Under each of two small lids in a robot's deck, a top module plugs in its power, stop and network cables. This part holds the three M12 panel sockets there. It stands on two bosses with M4 threads, 66 mm apart. The sockets must stand in a row parallel to the line through the bosses and 14 mm inboard of it, so that their cables hang free into the compartment below. Each socket has an M12 x 1 thread, 10 mm long, and a 16 mm hexagon; the plugs are 18 mm thick and are tightened by hand. The compartment's wall stands 7.9 mm outboard of the boss line and the battery tray 48 mm inboard. Expect a push of 50 N on a plug. The robot is built 1,200 times a year, with two of these in each.

A flat plate does the whole job: 34.5 x 80 mm of 3 mm 5052 aluminium, cut by laser and tapped in a jig.

The sockets screw straight into the plate, so nobody has to hold nuts underneath. Three millimetres give three turns of the M12 x 1 thread. A pitch of 26 mm leaves 8 mm between the 18 mm plugs, and the row fits within the plate's 80 mm.

A 50 N push on the middle socket bends the plate between its screws: 50 x 66 / 4 = 825 Nmm. Across the socket's hole 22.5 mm of width remain, which gives 24 MPa. The row's offset adds 50 x 14 = 700 Nmm of tipping, which the two screws hold.

The plate reaches 6.5 mm outboard of the centres of its 4.5 mm screw holes, just short of the wall, and 28 mm inboard. It is symmetrical end to end, so the same part turned round fits the other side of the robot.

CAD program (FreeCAD, mm):

```python
"""Socket plate. Under each deck lid: three M12 sockets for a top module."""

import FreeCAD as App
import Part
from FreeCAD import Vector

SIDES = (1, -1)  # left, right
PLATE_T = 3
SOCKET_X = 140
SOCKET_PITCH = 26
SOCKET_BOSS_X = 154
SOCKET_BOSS_PITCH = 66
CLEARANCE = {3: 3.4, 4: 4.5, 5: 5.5, 6: 6.6, 8: 9}


def block(x0, x1, y0, y1, z0, z1, radius=0):
    box = Part.makeBox(x1 - x0, y1 - y0, z1 - z0, Vector(x0, y0, z0))
    if radius:
        upright = [e for e in box.Edges if abs(e.CenterOfMass.z - (z0 + z1) / 2) < 1e-6]
        box = box.makeFillet(radius, upright)
    return box


def rod(at, d, length):
    """A cylinder from a point upwards."""
    return Part.makeCylinder(d / 2, length, Vector(*at))


SOCKET_THREADS = [rod((SOCKET_X - SOCKET_BOSS_X, k * SOCKET_PITCH, 0), 12, PLATE_T) for k in (-1, 0, 1)]
holes = True

part = block(SOCKET_X - SOCKET_BOSS_X - 14, 6.5, -SOCKET_BOSS_PITCH / 2 - 7, SOCKET_BOSS_PITCH / 2 + 7, 0, PLATE_T, 4)
part = part.cut([rod((0, s * SOCKET_BOSS_PITCH / 2, 0), CLEARANCE[4], PLATE_T) for s in SIDES] + SOCKET_THREADS * holes)

result = part
Part.show(result)
```
